At the rear of a toy bull, one small piece spaces the side plates and carries the tail. The side plates stand 39 mm apart inside and 44 mm outside, and each offers a slot of 4.92 x 2.42 mm on the piece's centre line. The tail is a flat ply, 2.5 mm thick, standing in the bull's middle plane; its root is 7 mm wide and has a tenon, 5 mm wide and 5 mm long, that comes in square to this piece. A child may lift the whole toy, about 0.8 N, by the tail's tip some 63 mm behind. It goes together by hand without glue, and we need 50,000 a year.

This is a spacer with three press joints, so it is one laser-cut rectangle of 2.5 mm plywood, 39 x 12 mm, with a tab at each end. The shoulders set the distance between the side plates. The tabs are 5 mm wide and end flush with the outer faces, so nothing sticks out to catch.

The tail goes into a mortise of 4.92 x 2.42 mm in the middle, 0.08 mm under its tenon each way. Lifting by the tip puts about 0.8 x 63 = 50 N·mm on that joint. The 12 mm width leaves 3.5 mm of wood at each end of the mortise to take it.

The tab corners have 0.3 mm chamfers so that they find their slots. The plate is symmetric about both centre lines, so it can go in any way round.

The part in CadQuery (millimetres):

```python
"""Rump plate."""

import cadquery as cq

SHEET = 2.5  # bought as 2.4 to 2.6, and set to each batch as measured, so that the slots follow it
TIGHT = 0.08  # a fixed slot is so much under what it takes
SLOT = SHEET - TIGHT
BODY_WIDTH = 44
INNER_WIDTH = BODY_WIDTH - 2 * SHEET
RUMP_PLATE_WIDTH = 12
TAB = 5  # width of the tabs and the tail's tenon
TAB_LEAD_IN = 0.3

tabs = (
    cq.Workplane("XY")
    .rect(BODY_WIDTH, TAB)
    .extrude(SHEET)
    .edges("|Z")
    .chamfer(TAB_LEAD_IN)
)

plate = (
    cq.Workplane("XY")
    .rect(INNER_WIDTH, RUMP_PLATE_WIDTH)
    .extrude(SHEET)
    .union(tabs)
    .cut(cq.Workplane("XY").rect(SLOT, TAB - TIGHT).extrude(SHEET))  # mortise for the tail
)

result = plate
```
